I need the rear half of a contactor's case. It locates the fixed magnet core and stands on a steel mounting plate. Zero is the contactor's centre on that plate, z outwards, in mm.

- Plate: M4 nuts at (±35, ±62). The screws come from the front, through the front housing and this part.
- Front housing: its feet lie at z = 16 and reach y = ±66.5. Two 2.9 x 13 tapping screws hold it through 3 mm feet at (26, 62) and (-26, -62), against 40 N of spring force until the unit is mounted.
- Core: 66 x 30, with a 9 mm back that starts at z = 4, on a 2 mm cushion.
- Coil former: lies on z = 13, with tongues 30 wide and 3 thick out to y = ±66.5.

The armature strikes the core towards the plate at every closing. The core may reach about 116 °C, still to be tested. Contactors stand at 90 mm pitch. Yearly need: 2,000.

The part has to hold a hot core in place beside a 230 V coil, so it is an insulating, flame-retardant tray, injection moulded in PBT-GF30 V0. Everything in it opens to the front, which lets a two-plate mould make it without slides, at 0.5° draft.

The floor is 2 mm thick and lies on the steel plate, so the armature's blows only compress it. A collar rises from it to z = 13 and surrounds the cushion and the full 9 mm of the core's back. Its 66.6 x 30.6 mm mouth leaves 0.3 mm a side.

Four 8 mm columns carry the M4 screws' clamping force straight down to the plate, instead of through the 2.5 mm outer walls. Two more columns have 2.5 mm pilot holes, 12 mm deep, for the 10 mm of tapping screw that gets past the housing's feet. Notches 30.8 mm wide and 3 mm deep in both ends let the former's tongues lie flush with the rim.

The model, in build123d:

```python
"""Contactor base."""

from build123d import *

DRAFT = 0.5
UNIT_W = 90
FOOT_L = 133
CASE_WALL = 2.5
BASE_FLOOR = 2
BASE_H = 16
FOOT_Y = 62
FOOT_SCREWS = [(x, y) for x in (-35, 35) for y in (-FOOT_Y, FOOT_Y)]
BASE_SCREWS = [(26, FOOT_Y), (-26, -FOOT_Y)]
CORE_W = 66
STACK = 30
YOKE = 9
CORE_Z = 4
BOBBIN_Z = CORE_Z + YOKE
TONGUE_W = 30
PILOT_29 = 2.4


def drafted(sketch, plane, amount, angle, mode=Mode.ADD):
    """Extrudes a sketch from its plane, with draft on the sides."""
    bodies = extrude(sketch, amount, dir=plane.z_dir, mode=Mode.PRIVATE).solids()
    if angle:
        bodies = [body.draft(body.faces() - body.faces().filter_by(plane), plane, angle if amount > 0 else -angle) for body in bodies]
    add(bodies, mode=mode)


def pad(size, start, end, at=((0, 0),), draft=0, plane=Plane.XY, mode=Mode.ADD):
    """Extrudes a circle (d) or a rectangle (w, h[, r]) at each place; draft narrows it toward its end."""
    with BuildSketch(plane.offset(start)) as outline:
        with Locations(*at):
            if not isinstance(size, tuple):
                Circle(size / 2)
            elif len(size) == 2:
                Rectangle(*size)
            else:
                RectangleRounded(*size)
    drafted(outline.sketch, plane.offset(start), end - start, draft, mode)


def pocket(*sizes, **more):
    pad(*sizes, **more, mode=Mode.SUBTRACT)


def grown(size, by):
    """The same outline, larger all round."""
    if not isinstance(size, tuple):
        return size + 2 * by
    return (size[0] + 2 * by, size[1] + 2 * by, *[max(r + by, 0.5) for r in size[2:]])


core = (CORE_W + 0.6, STACK + 0.6)
with BuildPart() as base:
    pad((UNIT_W, FOOT_L, 2), BASE_H, 0, draft=DRAFT)
    pocket(grown((UNIT_W, FOOT_L, 4), -CASE_WALL), BASE_H, BASE_FLOOR, draft=DRAFT)
    pad(grown(core, 2), BASE_FLOOR, BOBBIN_Z, draft=DRAFT)
    pocket(core, BOBBIN_Z, BASE_FLOOR, draft=DRAFT)
    pad(8, BASE_FLOOR, BASE_H, FOOT_SCREWS, DRAFT)
    pad(6.6, BASE_FLOOR, BASE_H, BASE_SCREWS, DRAFT)
    pocket(4.8, BASE_H, 0, FOOT_SCREWS, DRAFT)
    pocket(PILOT_29 + 0.1, BASE_H, BASE_FLOOR + 2, BASE_SCREWS, DRAFT)
    pocket((TONGUE_W + 0.8, 10), BASE_H, BOBBIN_Z, [(0, -FOOT_L / 2), (0, FOOT_L / 2)], 3)

result = base.part
```
